The left shin of an exoskeleton ends in a 35 × 25 × 3 mm tube, 25 mm above the ankle pin, and a piece is needed to hinge it to the foot, 100 a year. All sizes are from the pin axis. The pin is 12 mm, in flanged bushes of 14 mm outside diameter and 1 mm flange; the foot's fork is 31.2 mm wide, and its middle lies 3.5 mm outward of the tube's. The foot swings 25 degrees down and 35 up. A spring plunger in the foot pushes up 22 mm behind the pin to lift the toes. Toes up, the piece must stop against a wall of the foot 9 mm behind the pin, in a well 49 mm deep, or sooner against an M12 screw through that wall, with a 7.2 mm flat that swivels 9 degrees each way, 36 mm below the pin, set for 8 to 26 degrees. Toes down, it must stop on the fork's two cheeks, each 6 mm thick, whose tops slope to meet at 25 degrees a face 19 mm above the pin. Standing on the toes puts 140 N m on either toe-up stop.

Both toe-up stops need a long lever, so I run a tail 45 mm down into the well. At 35 degrees a 4.5 mm high facet, 29 mm wide, lies flat on the wall, less 12 mm² where the screw's hole cuts in: 3.3 kN over 118 mm² is 28 MPa. The face above it stands square to the screw at 17 degrees, the middle of its range. There 140 N m / 36 mm = 3.9 kN makes 95 MPa under the flat, which 7075-T6 bears.

A spur with a nose of 4 mm radius, 20 mm from the pin, takes the plunger. The eye leaves 4 mm of metal round the bushes. Toes down, a shoulder 41.2 mm wide, 19 mm above the pin, lands on both cheeks.

Upward, a tang of 28.8 × 18.8 mm goes 45 mm into the tube, to be bonded and held by two M4 screws. Its waist at the tube's mouth, 18.8 mm square, sees 126 MPa. A pocket lightens the rest. The profile is milled from the solid in two set-ups, and the eye is reamed.

The part in build123d (millimetres):

```python
"""Ankle lug left. The pin's axis is X = Y = 0; X runs to the rear, Y up the shin and Z outward, with the tube's middle at Z = 28.75."""

import functools
import math
from build123d import *

ANKLE_RANGE = (-25, 35)
DECK_Z = 16
SLIDER_W = 35
SLIDER_H = 25
SLIDER_WALL = 3
SLIDER_PLAY = 0.25
SLIDER_Z = DECK_Z + SLIDER_PLAY + SLIDER_H / 2
TANG_L = 45
TANG_SCREWS = (12, 29)
LUG_SHOULDER, LUG_TOP, LUG_T = 19, 25, 29
ANKLE_Z = SLIDER_Z + 3.5
EYE_R, SPUR_R, SPUR_ARM, SPUR_DIP = 11, 4, 20, 10
CHEEK_T = 6
FORK_GAP = LUG_T + 2.2
FORK_FLOOR = -18
BUSH_D = 14
STOP_WALL = 9
STOP_FACET = (-40, -44.5)
LEAN_FACE_L = 13
LEAN_RANGE = (8, 26)  # turned in, the screw stops a limp ankle between these angles, just past the wearer's stride
PITCH = {2.5: 0.45, 3: 0.5, 4: 0.7, 5: 0.8, 6: 1, 8: 1.25, 12: 1.75}
UP = (0, 0, 1)
DOWN = (0, 0, -1)
STAND = (Align.CENTER, Align.CENTER, Align.MIN)


def sin(angle):
    return math.sin(math.radians(angle))


def cos(angle):
    return math.cos(math.radians(angle))


FORK_IN, FORK_OUT = ANKLE_Z - FORK_GAP / 2 - CHEEK_T, ANKLE_Z + FORK_GAP / 2 + CHEEK_T


def path(corners, closed=False):
    """Edges through corners (x, y), each rounded by its third number."""
    points, edges, last = [Vector(*c[:2]) for c in corners], [], None
    for k, (point, corner) in enumerate(zip(points, corners)):
        enter = leave = point
        if len(corner) > 2:
            back, on = (points[k - 1] - point).normalized(), (points[(k + 1) % len(points)] - point).normalized()
            half = back.get_angle(on) / 2
            enter, leave = (point + way * corner[2] * cos(half) / sin(half) for way in (back, on))
        if last is None:
            first = enter
        else:
            edges.append(Edge.make_line(last, enter))
        if len(corner) > 2:
            edges.append(Edge.make_three_point_arc(enter, point + (back + on).normalized() * corner[2] * (1 / sin(half) - 1), leave))
        last = leave
    return Wire(edges + [Edge.make_line(last, first)] if closed else edges)


def outline(*corners):
    """A face inside corners (x, y) or (x, y, radius)."""
    area = sum(a[0] * b[1] - b[0] * a[1] for a, b in zip(corners, corners[1:] + corners[:1]))
    return Face(path(corners if area > 0 else corners[::-1], closed=True))


def span(x0, x1, y0, y1, *radius):
    return outline((x0, y0, *radius), (x1, y0, *radius), (x1, y1, *radius), (x0, y1, *radius))


def pad(face, start, end, plane=Plane.XY, mode=Mode.ADD):
    """Extrudes a face between two heights over a plane."""
    extrude(plane.offset(start) * face, amount=end - start, dir=plane.z_dir, mode=mode)


def pocket(face, start, end, plane=Plane.XY):
    pad(face, start, end, plane, Mode.SUBTRACT)


def bore(mouths, way, d, depth, lead=0):
    """Holes from their mouths along a way, with a 45 degree lead-in."""
    with Locations(*[Plane(mouth, z_dir=way) for mouth in mouths]):
        Cylinder(d / 2, depth, align=STAND, mode=Mode.SUBTRACT)
        if lead:
            Cone(d / 2 + lead, d / 2, lead, align=STAND, mode=Mode.SUBTRACT)


def blind_thread(mouths, way, d, depth):
    bore(mouths, way, d, depth)
    bore(mouths, way, d - PITCH[d], depth + 2 * PITCH[d])


def tang(root):
    """The end that is bonded and screwed into the tube."""
    half, low = SLIDER_W / 2 - SLIDER_WALL - 0.1, SLIDER_Z - SLIDER_H / 2 + SLIDER_WALL
    high = 2 * SLIDER_Z - low - 0.2
    neck = [(half, root), (half - 5, root, 4.4), (half - 5, root + 7, 4.4), (half, root + 12), (half, root + TANG_L - 2), (half - 1, root + TANG_L)]
    pad(outline((half, root - 1), *neck, *[(-x, *rest) for x, *rest in neck[::-1]], (-half, root - 1)), low, high)
    pocket(span(-9, 9, root + 15, root + TANG_L - 3, 6.5), high - 7, high)  # lightening pocket
    blind_thread([(0, root + y, low) for y in TANG_SCREWS], UP, 4, 8.5)


def lug_tail():
    """Laid out at the end of the range, where its facet lies flat on the foot's wall; the face above stands square to the screw at its middle setting."""
    end, slant = ANKLE_RANGE[1], ANKLE_RANGE[1] - sum(LEAN_RANGE) / 2
    corners = [(STOP_WALL - 9, STOP_FACET[1] - 1, 3), (STOP_WALL, STOP_FACET[1]), (STOP_WALL, STOP_FACET[0]), (STOP_WALL - LEAN_FACE_L * sin(slant), STOP_FACET[0] + LEAN_FACE_L * cos(slant), 8),
               (STOP_WALL - 1, FORK_FLOOR, 20), (EYE_R * cos(SPUR_DIP), -EYE_R * sin(SPUR_DIP))]
    return [(x * cos(end) + y * sin(end), y * cos(end) - x * sin(end), *radius) for x, y, *radius in corners]


@functools.cache
def make_ankle_lug_left():
    half, x, y = SLIDER_W / 2, SPUR_ARM * cos(SPUR_DIP), -SPUR_ARM * sin(SPUR_DIP)
    with BuildPart() as lug:
        with BuildSketch(Plane.XY.offset(ANKLE_Z - LUG_T / 2)):
            Circle(EYE_R)
            with Locations((x, y)):
                Circle(SPUR_R)  # the plunger pushes on this spur
            add(outline((0, 0), (x, y), (x + SPUR_R, y), (x + SPUR_R, y + 4, 6), (half, LUG_SHOULDER), (half, LUG_TOP), (-half, LUG_TOP), (-half, -EYE_R, 20), *lug_tail()))
            reach = (EYE_R + 4.3, SPUR_R + 4.3)
            throat = -SPUR_DIP - math.degrees(math.acos((reach[0] ** 2 + SPUR_ARM ** 2 - reach[1] ** 2) / (2 * reach[0] * SPUR_ARM)))
            centre = (reach[0] * cos(throat), reach[0] * sin(throat))
            add(outline((0, 0), (x, y), centre))
            with Locations(centre):
                Circle(4.3, mode=Mode.SUBTRACT)
        extrude(amount=LUG_T)
        pad(span(-half, half, LUG_SHOULDER, LUG_TOP), FORK_IN + 1, FORK_OUT - 1)
        tang(LUG_TOP)
        bore([(0, 0, ANKLE_Z + LUG_T / 2)], DOWN, BUSH_D, LUG_T, lead=0.5)
        bore([(0, 0, ANKLE_Z - LUG_T / 2)], UP, BUSH_D, 1, lead=0.5)
    return lug.part


result = make_ankle_lug_left()
```
